Students connect the hoses of this chromatograph themselves, and they need the flow diagram in front of them. Design the plate that carries it. It goes on the flat, upright, painted steel front of the cabinet. Measured from the middle of that front, the pump's edge is 85 mm to the left and the detector's plate 65 mm to the right; nothing stands out from the face between them from 20 to 165 mm above the bench. Three M4 studs are pressed into it there with their heads flush: one 20 mm to the left of the middle, 100 mm above the bench, and two 36.5 mm to the right, at 69 and 117 mm. The diagram must be readable from half a metre. The plate bears no load, but it is splashed with salt buffer and wiped with a wet cloth. We need 200 a year.

Nothing pulls on the plate, so it needs no holes or screws: a self-adhesive PET film, 0.5 mm thick, is enough. PET stands up to buffer and wet wiping, and the paint needs no screw holes where rust could start.

The film is 103 x 70 mm. Centred on the front, it leaves 33.5 mm to the pump and 13.5 mm to the detector's plate, so it stays clear of both. Its middle is 87 mm above the bench: it then reaches from 52 to 122 mm and covers the three stud heads, whose centres lie at least 5 mm inside its edge. Its corners are rounded to 2 mm, because a sharp corner is where a cloth starts to lift a label. A laser cuts the outline, which saves a cutting die for 200 pieces a year.

The model, in FreeCAD:

```python
"""Diagram plate. The origin is the middle of its back, on the middle of the front and 87 mm above the bench; y points up and z out from the front."""

import FreeCAD as App
import Part
from FreeCAD import Vector

LABEL = 0.5
DIAGRAM = (103, 70)
radius = 2

w, h = DIAGRAM
plate = Part.makeBox(w, h, LABEL, Vector(-w / 2, -h / 2, 0))
corners = [e for e in plate.Edges if e.BoundBox.ZLength > LABEL / 2]
result = plate.makeFillet(radius, corners)
Part.show(result)
```
